Needed: the larger wheel of a spur pair that turns the input of a hollow reducer in a robot's swing joint. The pinion has 26 teeth of module 1.25 and 20°, and its axis is 62.5 mm from the swing axis. Heights count from the floor of the grease-filled room. The pinion's teeth span 2 to 20 mm. The reducer's input ends in a face at 15 mm, 54 mm in outside diameter and 34 mm in bore, with six M4 threads 11 mm deep on a 45 mm circle. A 30 mm tube passes through the middle. The room is 115 mm across and, beside the input, 23 mm high. The wheel passes 20 N m in both directions at up to 1,050 rpm, with little play, 200 times over each year.

The centre distance settles the teeth: 2 × 62.5 / 1.25 = 100 in all, so this wheel has 74. It is 95 mm over the tips, which leaves 10 mm to the room's wall.

At the pitch circle 20 N m is 20 / 0.046 = 430 N. On 14 mm of face width that is about 60 MPa at the tooth root. The load reverses constantly, so I use 42CrMo4, hobbed and hardened. The pinion overlaps the wheel by 2 mm at each side, so small errors in height cost no contact.

A recess 3 mm deep fits over the input's 54 mm rim and centres the wheel; it is ground after hardening. Each tooth is thinned by only 0.06 mm for play.

The six M4 heads sink fully into the underside, which runs 4 mm above the floor. The 34 mm bore matches the input's and leaves 2 mm all round the tube.

The part in build123d (millimetres):

```python
"""Swing gear. Its underside is at z = 0, which is 4 mm above the room's floor; the recess faces up."""

import math
from build123d import *

UP = (0, 0, 1)
DOWN = (0, 0, -1)
FORE = (1, 0, 0)
FAR = (0, 1, 0)
ON, UNDER = (Align.CENTER, Align.CENTER, Align.MIN), (Align.CENTER, Align.CENTER, Align.MAX)
CUT = Mode.SUBTRACT
CLEAR = {3: 3.4, 4: 4.5, 5: 5.5, 6: 6.6, 8: 9, 10: 11, 12: 13.5}  # ISO 273 medium
LEAD_IN = 0.5
PILOT_PLAY = 0.04


def circle(d, angles, x=0, y=0):
    return [(x + d / 2 * math.cos(math.radians(a)), y + d / 2 * math.sin(math.radians(a))) for a in angles]


MODULE = 1.25
GEAR_TEETH = 74
BACKLASH = 0.06
GEAR_W = 14
GEAR_RECESS = 3
REDUCER_BORE = 34
INPUT_D = 54
INPUT_BOLTS = circle(45, range(0, 360, 60))


def at(x, y, z, way=UP, across=None):
    """A place whose z points along way."""
    return Location(Plane((x, y, z), x_dir=across or (FAR if way[0] else FORE), z_dir=way))


def face(points, level=0, way=UP):
    """Places on the face at that level which looks along way; points give the other two coordinates in order."""
    axis = [abs(v) for v in way].index(1)
    return [at(*p[:axis], level, *p[axis:], way) for p in points]


def boss(d, z0, z1, mode=Mode.ADD):
    with Locations((0, 0, min(z0, z1))):
        Cylinder(d / 2, abs(z1 - z0), align=ON, mode=mode)


def drilled(places, d, depth):
    with Locations(*places):
        Cylinder(d / 2, depth, align=UNDER, mode=CUT)


def seat(place, d, depth):
    """A bore with a lead-in."""
    drilled([place], d, depth)
    with Locations(place):
        Cone(d / 2, d / 2 + LEAD_IN, LEAD_IN, align=UNDER, mode=CUT)


def involute(teeth, width):
    """Spur teeth of 20 degrees, one of them on +x."""
    pitch = MODULE * teeth / 2
    base, tip, root = pitch * math.cos(math.radians(20)), pitch + MODULE, pitch - 1.25 * MODULE
    roll = lambda r: math.tan(math.acos(base / r)) - math.acos(base / r)
    half = lambda r: (math.pi * MODULE / 2 - BACKLASH) / (2 * pitch) + roll(pitch) - roll(max(r, base))
    spot = lambda r, k, side: Vector(r, 0).rotate(Axis.Z, 360 * k / teeth + side * math.degrees(half(r)))
    low = max(base, root)
    corners = [(root, 0, -1)] * (root < low) + [(low, 0, -1), (tip, 0, -1), (tip, 0, 1), (low, 0, 1)] + [(root, 0, 1)] * (root < low) + [(root, 1, -1)]
    tooth = []
    for (r0, k0, s0), (r1, k1, s1) in zip(corners, corners[1:]):
        middle = spot((r0 + r1) / 2, (k0 + k1) / 2, (s0 + s1) / 2)
        ends = spot(r0, k0, s0), spot(r1, k1, s1)
        tooth.append(Edge.make_line(*ends) if r0 != r1 and max(r0, r1) <= low else Edge.make_three_point_arc(ends[0], middle, ends[1]))
    extrude(Face(Wire([edge.rotate(Axis.Z, 360 * k / teeth) for k in range(teeth) for edge in tooth])), amount=width, dir=UP)


with BuildPart() as part:
    involute(GEAR_TEETH, GEAR_W)
    boss(REDUCER_BORE, 0, GEAR_W, CUT)
    seat(Pos(0, 0, GEAR_W), INPUT_D + PILOT_PLAY, GEAR_RECESS)
    drilled(face(INPUT_BOLTS, 0, DOWN), CLEAR[4], GEAR_W)
    drilled(face(INPUT_BOLTS, 0, DOWN), 7.5, 4)

result = part.part
```
